- Closes the gear end of a micro servo and carries its output shaft. Zero: output axis, bottom face; x toward the motor; mm.
- Sits on the case at z 10.3, outline 16.4 × 8.2 from x -4.2 to 12.2, over a lip 0.5 high and 0.28 thick, set in 0.32. The lip stops 1.2 short of each screw's axis and leaves those three corners free.
- Output gear at x 0: Ø6.62 wheel z 12.7–15.5, Ø5 shoulder to 15.6, Ø3.95 journal to 17.25. Lug R2.5–3.2, 43.2° wide, top z 16.4, top outer edge bevelled 0.35, opposite the motor at centre. Stop it 8° past ±90°.
- Third gear at x 4.15: Ø6.76 wheel z 11.1–12.35, Ø2.62 pinion to 15.7, hub to 15.8; fixed Ø0.8 pin to 17.25.
- Second gear at x 0: Ø6.74 wheel to z 10.75.
- 1 mm screws: two from above at (-3.1, ±3), 15 long, heads Ø1.8, tips at z 1.5; one, thread-forming, from below at (11.1, -3), tip at z 12.6.
- Journal load 14 N; lug load 8.8 N. Greased inside, dusty outside.
- Yearly need: 200,000.

The journal and the pin must stay parallel and at their distance, so bearing bore and pin socket are formed by one mould core. PA6 fills 0.6 mm walls and serves as the bearing: 14 N on 3.95 × 1.45 mm is 2.4 MPa.

The bore is 3.99 mm and unbroken all round. A 0.15 mm collar carries it up to z 17.25. The 0.81 mm socket lets the pin slip in. It ends at z 17.4, above the 17.1 mm deck, so a boss covers it.

The lug runs outside the bearing in a track of 2 × 98 + 43.2 = 239°, whose ends are the stops. Its outer edge is bevelled 0.35 mm to pass the seats of the top screws.

Toward the motor the deck drops to z 14, still 0.8 mm above the bottom screw's pilot hole. That deck has a shallow round recess with a pip, and a pad beneath keeps the wall there. A rebate with 0.02 mm of play takes the lip.

CAD program (FreeCAD, mm):

```python
"""Gear cover."""

import math
import FreeCAD as App
import Part
from FreeCAD import Vector

CASE_THICK, CASE_LENGTH, LEAD_END = 8, 16.2, 4.1
CORNER_R, EDGE_R, DRAFT = 0.5, 0.2, 0.75
LOWER_SEAM, UPPER_SEAM, LOW_DECK, HIGH_DECK = 4.1, 10.3, 14, 17.1
WALL, INSIDE_R = 0.6, 0.15
LIP_HIGH, LIP_THICK, LIP_PLAY, LIP_END = 0.5, 0.28, 0.02, 0.2  # stepped lips locate the covers at both seams
LEAD_IN = 0.1  # chamfer on bores, lips and shaft ends
CLEARANCE = 0.15
AXIAL_PLAY = 0.1  # at each of the three thrust faces of a stack of gears, whose four heights are held to 0.05 each
TOWER_R, LOBE_X, LOBE_R = 4.2, 4.6, 2.1
COLLAR_D, COLLAR_HIGH = 5.7, 0.15
BOSS_D, BOSS_HIGH = 2.5, 0.9
DIMPLE_X, DIMPLE_D, DIMPLE_DEEP, PIP_D, PIP_HIGH = 9.7, 2.4, 0.3, 0.5, 0.15
BEARING_D = 3.99
WHEEL_ROOM_R = 3.52
SCREW_INSET, SEAT_R, SEAT_DEEP, SEAT_EDGE_R = 1, 1, 0.6, 0.35
BOTTOM_SCREW_LONG = 12
SCREW_HOLE_D, PILOT_D, PILOT_SPARE, POST_R = 1.1, 0.8, 0.6, 1
STAGES = [(0.15, 9, 45, 0.3, 1.72, 6.74), (0.15, 12, 44, 0.25, 2.16, 6.74), (0.2, 9, 32, 0.4, 2.32, 6.76), (0.25, 8, 25, 0.45, 2.62, 6.62)]
PIN_X = 4.15
GEAR_Z, FACES = (9, 10.15, 11.1, 12.7), (0.8, 0.6, 1.25, 2.8)  # undersides and widths of the four wheels
THRUST_D = 1.3
HUB_HIGH = 0.1
PIN_LONG, PIN_SEAT_DEEP, PIN_SOCKET_D = 10, 1.5, 0.81  # the pin is pressed into the deck and slips into the cover
SHOULDER_D, SHOULDER_HIGH = 5, 0.1
TRAVEL, OVERTRAVEL = 90, 8
LUG_TEETH, LUG_R, LUG_HIGH, LUG_PLAY = 3, 3.2, 0.9, 0.1
LUG_BEVEL = 0.35  # on the outer edge of the lug and of its track, which pass under the seats of the top screws
MOTOR_LONG = 8
SLOPE = math.tan(math.radians(DRAFT))
MOTOR_END = CASE_LENGTH - LEAD_END
LUG_ANGLE = LUG_TEETH * 360 / STAGES[3][2]
SCREW_Y = CASE_THICK / 2 - SCREW_INSET
TOP_SCREWS = [(SCREW_INSET - LEAD_END, y) for y in (-SCREW_Y, SCREW_Y)]
BOTTOM_SCREW = (MOTOR_END - SCREW_INSET, -SCREW_Y)
MOTOR_Z = WALL + CLEARANCE
DECK_TOP = MOTOR_Z + MOTOR_LONG  # the gear deck is level with the motor's face
WHEEL_TOPS = [z + face for z, face in zip(GEAR_Z, FACES)]
PIN_CEILING = WHEEL_TOPS[3] + 2 * AXIAL_PLAY + HUB_HIGH + AXIAL_PLAY
PIN_Z = DECK_TOP - PIN_SEAT_DEEP


def swell(z):
    """How far the drafted sides stand outside the deck's plan at height z. The case is widest at the lower seam."""
    return (HIGH_DECK - LOWER_SEAM - abs(z - LOWER_SEAM)) * SLOPE


def outline(corners, z, inset=0.0):
    """The closed line round these corners at height z, or a line so far inside it.

    A corner is the x and y of its centre, its radius, and the directions that the outline faces before and after it.
    The radius is negative at an inner corner and 0 at a square one.
    """
    runs = []
    for x, y, radius, before, after in corners:
        angles = [math.radians(a) for a in (before, (before + after) / 2, after)]
        facing = [Vector(math.cos(a), math.sin(a), 0) for a in angles]
        if radius:
            runs.append([Vector(x, y, z) + way * (radius - inset) for way in facing])
        else:
            runs.append([Vector(x, y, z) - (facing[0] + facing[2]) * inset])
    edges = []
    for run, following in zip(runs, runs[1:] + runs[:1]):
        if len(run) == 3:
            edges.append(Part.Arc(*run).toShape())
        if run[-1].distanceToPoint(following[0]) > 1e-6:
            edges.append(Part.LineSegment(run[-1], following[0]).toShape())
    return Part.Wire(edges)


def both_sides(half):
    """These corners of the +y side, followed by their mirror images."""
    return half + [(x, -y, radius, -after, -before) for x, y, radius, before, after in reversed(half)]


def neck(radius, x, lobe_radius):
    """The rounded inner corner between a circle on the axis and a lobe at x."""
    a, b = radius + EDGE_R, lobe_radius + EDGE_R
    cx = (x**2 + a**2 - b**2) / (2 * x)
    cy = math.sqrt(a**2 - cx**2)
    return cx, cy, -EDGE_R, math.degrees(math.atan2(cy, cx - x)), math.degrees(math.atan2(cy, cx))


def room_plan(z, inset, post_radius):
    """The room so far inside the case at height z, between the screw posts."""
    out = swell(z) - inset
    lead, motor, side = -LEAD_END - out, MOTOR_END + out, CASE_THICK / 2 + out
    corner = max(CORNER_R + out, EDGE_R + INSIDE_R / 2)
    top_x, bottom_x = TOP_SCREWS[0][0], BOTTOM_SCREW[0]
    return [
        (motor - corner, side - corner, corner, 0, 90),
        *both_sides([
            (top_x + post_radius, side, 0, 90, 180),
            (top_x, SCREW_Y, -post_radius, 180, 90),
            (lead, SCREW_Y - post_radius, 0, 90, 180),
        ]),
        (bottom_x - post_radius, -side, 0, 270, 360),
        (bottom_x, -SCREW_Y, -post_radius, 360, 270),
        (motor, post_radius - SCREW_Y, 0, 270, 360),
    ]


def rims(part, z, radius):
    """The round edges of this radius at height z."""
    return [e for e in part.Edges if isinstance(e.Curve, Part.Circle) and abs(e.Curve.Radius - radius) < 0.004 and abs(e.Curve.Center.z - z) < 1e-4]


def drafted(corners, start, end):
    """A prism that has this plan at the height start and narrows toward the height end."""
    return Part.makeLoft([outline(corners, start), outline(corners, end, (end - start) * SLOPE)], True, True)


def rounded(part, z, radius):
    """The part with all its edges at height z rounded."""
    return part.makeFillet(radius, [e for e in part.Edges if abs(e.CenterOfMass.z - z) < 1e-4])


def gear_cover_skin():
    """The outer body of the gear cover."""
    out = swell(UPPER_SEAM)
    side, corner = CASE_THICK / 2 + out, CORNER_R + out
    lead, motor = -LEAD_END - out, MOTOR_END + out

    # low deck, then the raised deck round the output gear, with its lobe over the pin and the seats of the top screws
    low = drafted(both_sides([(motor - corner, side - corner, corner, 0, 90), (0, side, 0, 90, 180)]), UPPER_SEAM, LOW_DECK)
    low = rounded(low, LOW_DECK, EDGE_R)

    tower_r, lobe_r = TOWER_R + out, LOBE_R + out
    inner = neck(tower_r, LOBE_X, lobe_r)
    shoulder_y = side - LOBE_R
    shoulder_x = math.sqrt((tower_r - LOBE_R) ** 2 - shoulder_y**2)
    shoulder_angle = math.degrees(math.atan2(shoulder_y, shoulder_x))
    seat_r = SEAT_R - (HIGH_DECK - UPPER_SEAM - SEAT_DEEP) * SLOPE
    screw_x = TOP_SCREWS[0][0]
    tower = [(LOBE_X, 0, lobe_r, -inner[3], inner[3])] + both_sides([
        inner,
        (0, 0, tower_r, inner[4], shoulder_angle),
        (shoulder_x, shoulder_y, LOBE_R, shoulder_angle, 90),
        (screw_x + seat_r + SEAT_EDGE_R, side - SEAT_EDGE_R, SEAT_EDGE_R, 90, 180),
        (screw_x, SCREW_Y, -seat_r, 180, 90),
        (lead + SEAT_EDGE_R, SCREW_Y - seat_r - SEAT_EDGE_R, SEAT_EDGE_R, 90, 180),
    ])
    high = rounded(drafted(tower, UPPER_SEAM, HIGH_DECK), HIGH_DECK, EDGE_R)
    seats = drafted(both_sides([(0, side, 0, 0, 90), (lead + corner, side - corner, corner, 90, 180)]), UPPER_SEAM, HIGH_DECK - SEAT_DEEP)
    high = high.fuse(seats).removeSplitter()
    skin = low.fuse(high).removeSplitter()

    # collar round the shaft, boss over the pin
    collar = Part.makeCylinder(COLLAR_D / 2, COLLAR_HIGH, Vector(0, 0, HIGH_DECK))
    collar = collar.makeFillet(EDGE_R / 2, rims(collar, HIGH_DECK + COLLAR_HIGH, COLLAR_D / 2))
    boss = Part.makeCylinder(BOSS_D / 2, BOSS_HIGH, Vector(LOBE_X, 0, HIGH_DECK))
    boss = boss.makeFillet(EDGE_R / 2, rims(boss, HIGH_DECK + BOSS_HIGH, BOSS_D / 2))
    skin = skin.fuse(collar).fuse(boss)

    # round recess in the low deck, with a pip in its middle
    floor = Vector(DIMPLE_X, 0, LOW_DECK - DIMPLE_DEEP)
    dimple = Part.makeCone(DIMPLE_D / 2 - DIMPLE_DEEP, DIMPLE_D / 2, DIMPLE_DEEP, floor)
    dimple = dimple.makeFillet(EDGE_R, rims(dimple, LOW_DECK - DIMPLE_DEEP, DIMPLE_D / 2 - DIMPLE_DEEP))
    pip = Part.makeCone(PIP_D / 2, PIP_D / 2 - PIP_HIGH / 2, PIP_HIGH, floor)
    return skin.cut(dimple).fuse(pip)


pinion_room = STAGES[3][4] / 2 + CLEARANCE
low_ceiling, wheel_ceiling = LOW_DECK - WALL, WHEEL_TOPS[3] + SHOULDER_HIGH + AXIAL_PLAY
track_ceiling = WHEEL_TOPS[3] + LUG_HIGH + AXIAL_PLAY
cover = gear_cover_skin()

# room for the first three stages, eased round the second and the third gear
room = drafted(room_plan(UPPER_SEAM, WALL, POST_R), UPPER_SEAM, low_ceiling)
cover = cover.cut(rounded(room, low_ceiling, INSIDE_R))
cover = cover.cut(Part.makeCylinder(WHEEL_ROOM_R, GEAR_Z[2] - UPPER_SEAM, Vector(0, 0, UPPER_SEAM)))
cover = cover.cut(Part.makeCylinder(WHEEL_ROOM_R, WHEEL_TOPS[2] + AXIAL_PLAY + CLEARANCE - UPPER_SEAM, Vector(PIN_X, 0, UPPER_SEAM)))

# pad that keeps the wall under the round recess
pad = Part.makeCone(DIMPLE_D / 2 - DIMPLE_DEEP / 2, DIMPLE_D / 2 + DIMPLE_DEEP / 2, DIMPLE_DEEP, Vector(DIMPLE_X, 0, low_ceiling - DIMPLE_DEEP))
cover = cover.fuse(pad)

# room for the last stage
inner = neck(WHEEL_ROOM_R, PIN_X, pinion_room + LEAD_IN)
last_stage = [
    (PIN_X, 0, pinion_room + LEAD_IN, -inner[3], inner[3]),
    inner,
    (0, 0, WHEEL_ROOM_R, inner[4], 360 - inner[4]),
    (inner[0], -inner[1], inner[2], -inner[4], -inner[3]),
]
cover = cover.cut(drafted(last_stage, GEAR_Z[2], wheel_ceiling))
cover = cover.cut(Part.makeCylinder(pinion_room, HIGH_DECK - WALL - wheel_ceiling, Vector(PIN_X, 0, wheel_ceiling)))

# thrust boss over the third gear
cover = cover.fuse(Part.makeCylinder(THRUST_D / 2 + 2 * LEAD_IN, HIGH_DECK - WALL - PIN_CEILING, Vector(PIN_X, 0, PIN_CEILING)))

# output bearing, unbroken all round
cover = cover.cut(Part.makeCylinder(BEARING_D / 2, HIGH_DECK + COLLAR_HIGH - wheel_ceiling, Vector(0, 0, wheel_ceiling)))
cover = cover.makeChamfer(LEAD_IN, rims(cover, wheel_ceiling, BEARING_D / 2))

# track of the stop lug outside the bearing, whose two ends are the hard stops
track_inner, track_outer = SHOULDER_D / 2 - LUG_PLAY, LUG_R + LUG_PLAY
track_angle = 2 * (TRAVEL + OVERTRAVEL) + LUG_ANGLE
section = Part.Face(Part.makePolygon([
    Vector(track_inner, 0, wheel_ceiling),
    Vector(track_outer, 0, wheel_ceiling),
    Vector(track_outer, 0, track_ceiling - LUG_BEVEL),
    Vector(track_outer - LUG_BEVEL, 0, track_ceiling),
    Vector(track_inner, 0, track_ceiling),
    Vector(track_inner, 0, wheel_ceiling),
]))
track = section.revolve(Vector(0, 0, 0), Vector(0, 0, 1), track_angle)
track.rotate(Vector(0, 0, 0), Vector(0, 0, 1), 180 - track_angle / 2)
cover = cover.cut(track)

# socket of the gear pin, a little inboard within the boss
cover = cover.cut(Part.makeCylinder(PIN_SOCKET_D / 2, PIN_Z + PIN_LONG + CLEARANCE - PIN_CEILING, Vector(PIN_X, 0, PIN_CEILING)))

# rebate for the lip
rebate = room_plan(UPPER_SEAM, WALL - LIP_THICK - LIP_PLAY, POST_R + LIP_END - LIP_PLAY)
cover = cover.cut(Part.Face(outline(rebate, UPPER_SEAM)).extrude(Vector(0, 0, LIP_HIGH + CLEARANCE)))

# holes of the top screws; pilot hole of the bottom screw
for x, y in TOP_SCREWS:
    cover = cover.cut(Part.makeCylinder(SCREW_HOLE_D / 2, HIGH_DECK - UPPER_SEAM, Vector(x, y, UPPER_SEAM)))
deep = SEAT_DEEP + BOTTOM_SCREW_LONG + PILOT_SPARE - UPPER_SEAM
cover = cover.cut(Part.makeCylinder(PILOT_D / 2, deep, Vector(*BOTTOM_SCREW, UPPER_SEAM)))
mouths = rims(cover, UPPER_SEAM, PILOT_D / 2) + rims(cover, PIN_CEILING, PIN_SOCKET_D / 2)
cover = cover.makeChamfer(LEAD_IN, mouths)

result = cover
Part.show(result)
```
